A beer tap's hose tube needs a collar by which a nut can press it against a soft washer. The datum is the face toward the washer; distances run away from it.

- Tube: stainless, 8 mm outside, permanently joined to this part. It is straight for 6.4 mm behind the datum, then bends.
- Washer: silicone, 19 mm outside, 9 mm inside.
- Nut: 21.1 mm inside. Its lip has a 12.5 mm hole and is 2.5 mm thick, bearing 2 mm behind the datum.
- The tube must swivel freely until the nut is tight.
- 6 bar presses on the washer's area with 170 N.
- Beer and line cleaner reach the joint.
- 30,000 are needed each year.

The joint with the tube decides the material: stainless 304, like the tube, so that both can be brazed and then passivated together. The bore is 8.1 mm, which leaves 0.05 mm a side for the braze to creep into. Beer wets the braze, so it must be a cadmium-free silver alloy, and the passivating bath must be citric acid, since nitric acid eats silver braze.

A 20 mm flange, 2 mm thick, covers the whole washer and turns freely inside the nut. Behind it a 12 mm hub passes through the nut's lip with 0.25 mm a side, which centres the tube. From just inside the lip's end the hub curves down to 8.8 mm at the tube.

The whole part is 6 mm long, so it stays on the straight and the braze gap keeps its width. The length also gives a joint of 151 mm² (π × 8 × 6). At 170 N that is about 1 MPa in shear. It is a simple turned part from bar.

CAD program (OpenSCAD, mm):

```openscad
// Elbow ferrule. The flange's rear face, where the nut bears, is at z = 0;
// the datum face toward the washer is at z = 2, and the hub points to -z.

$fn = 96;

TAIL_LIP = 2.5;
FERRULE_D = 20;
FERRULE_T = 2;
HUB_D = 12;
HUB_L = 4;
BRAZE_GAP = 0.1;
ELBOW_D = 8;

TAIL_R = 2.5;
ARC_STEPS = 24;

bore = ELBOW_D + BRAZE_GAP;

// Points of the minor arc of radius r from a to b, centred to the right of a -> b
function radius_arc(a, b, r) =
    let (
        d = b - a,
        chord = norm(d),
        c = (a + b) / 2 + [d[1], -d[0]] / chord * sqrt(r * r - chord * chord / 4),
        a0 = atan2(a[1] - c[1], a[0] - c[0]),
        a1 = atan2(b[1] - c[1], b[0] - c[0])
    )
    [for (i = [0 : ARC_STEPS])
        let (t = a0 + (a1 - a0) * i / ARC_STEPS)
        c + r * [cos(t), sin(t)]];

module ferrule() {
    rotate_extrude()
        polygon(concat(
            [[bore / 2, -HUB_L]],
            radius_arc([(bore + 0.7) / 2, -HUB_L], [HUB_D / 2, 0.2 - TAIL_LIP], TAIL_R),
            [
                [HUB_D / 2, 0],
                [FERRULE_D / 2, 0],
                [FERRULE_D / 2, FERRULE_T],
                [bore / 2, FERRULE_T]
            ]
        ));
}

ferrule();
```
